- Closes a sensor pod on a robot's flank and carries the ranging module behind it.
- Pod: open rim 148 x 96 mm, with screw bosses at (±69, ±43) from its centre for 2.9 mm tapping screws.
- Module: centred at (29, 0), held by four M3 screws at (±28, ±24) from there. Its sonar disc, 43 across, sits at its middle. Two infrared sensors, 29 x 13, sit 31 mm above and below. Both kinds have to look out.
- A swinging track passes 7 mm outside the pod's rim; the screw heads stand 2.4 mm high.
- Stones, mud and showers.
- Two to a robot, so 20 a year.

Only 7 mm are free outside the rim and the screw heads take 2.4 of them, so the cover is a flat sheet of 1.5 mm, which leaves 3.1 mm to the passing track. 5052 stands up to stones better than a plastic sheet that thin, and paint covers it after cutting and tumbling.

The sonar needs open area, but not one large hole that lets gravel at its disc. I give it a grid of 9 by 7 holes, 3.5 mm wide at 5.5 pitch, with 2 mm of metal between them. Each infrared sensor looks through a slot of 26 x 7.

Showers get in through these openings, and the pod has no drain. Without one in the cover, water would stand up to the lower slot's edge, 34.5 mm below the centre. The module's board reaches down to 39 mm, so its lowest 4.5 mm would be under water. So I give the cover two drain slots of 10 x 4 at (±50, -44), which end flush with the inside of the pod's 2 mm wall. On the other flank the cover is turned half round, and two more at (±50, 44) lie at the bottom there. Whichever pair is on top lets in a little more rain, which runs out below. Drops still reach the board, so it needs a coat of lacquer, with sensors and socket masked.

All eight screw holes are 3.4 mm. With 71 holes and six slots in a flat outline, laser cutting does everything in one go and needs no tool of its own.

The model, in CadQuery:

```python
"""Pod cover."""

import cadquery as cq

CLEAR = {2.5: 2.9, 3: 3.4, 4: 4.5, 5: 5.5, 6: 6.6}  # clearance holes
SHEET_T = 1.5
POD_Y0 = 232
POD_Y1 = 380
POD_HALF = 48
POD_Y, POD_L = (POD_Y0 + POD_Y1) / 2, POD_Y1 - POD_Y0
POD_BOLTS = [(x * (POD_L / 2 - 5), y * (POD_HALF - 5)) for x in (-1, 1) for y in (-1, 1)]
RANGER_Y, RANGER_BOLTS, SONAR_GRID, SONAR_HOLE_D = 335, (56, 48), (5.5, 9, 7), 3.5
INFRARED_UP, INFRARED_WINDOW = 31, (26, 7)
DRAIN_PITCH, DRAIN_SLOT = (100, 88), (10, 4)  # flush with the inside of the pod's wall; one pair is at the bottom on either flank


def grid(width, height):
    return [(x * width / 2, y * height / 2) for x in (-1, 1) for y in (-1, 1)]


RANGER_SCREWS = [(RANGER_Y - POD_Y + x, y) for x, y in grid(*RANGER_BOLTS)]


def make_pod_cover():
    pitch, columns, rows = SONAR_GRID
    return (
        cq.Workplane("XY")
        .box(POD_L, 2 * POD_HALF, SHEET_T, centered=(True, True, False))
        .edges("|Z")
        .fillet(2)
        .faces(">Z")
        .workplane(origin=(0, 0, 0))
        .pushPoints(POD_BOLTS + RANGER_SCREWS)
        .hole(CLEAR[3])
        .pushPoints(grid(*DRAIN_PITCH))
        .slot2D(*DRAIN_SLOT)
        .cutThruAll()
        .faces(">Z")
        .workplane(origin=(RANGER_Y - POD_Y, 0, 0))
        .rarray(pitch, pitch, columns, rows)
        .hole(SONAR_HOLE_D)
        .pushPoints([(0, -INFRARED_UP), (0, INFRARED_UP)])
        .slot2D(*INFRARED_WINDOW)
        .cutThruAll()
    )


result = make_pod_cover()
```
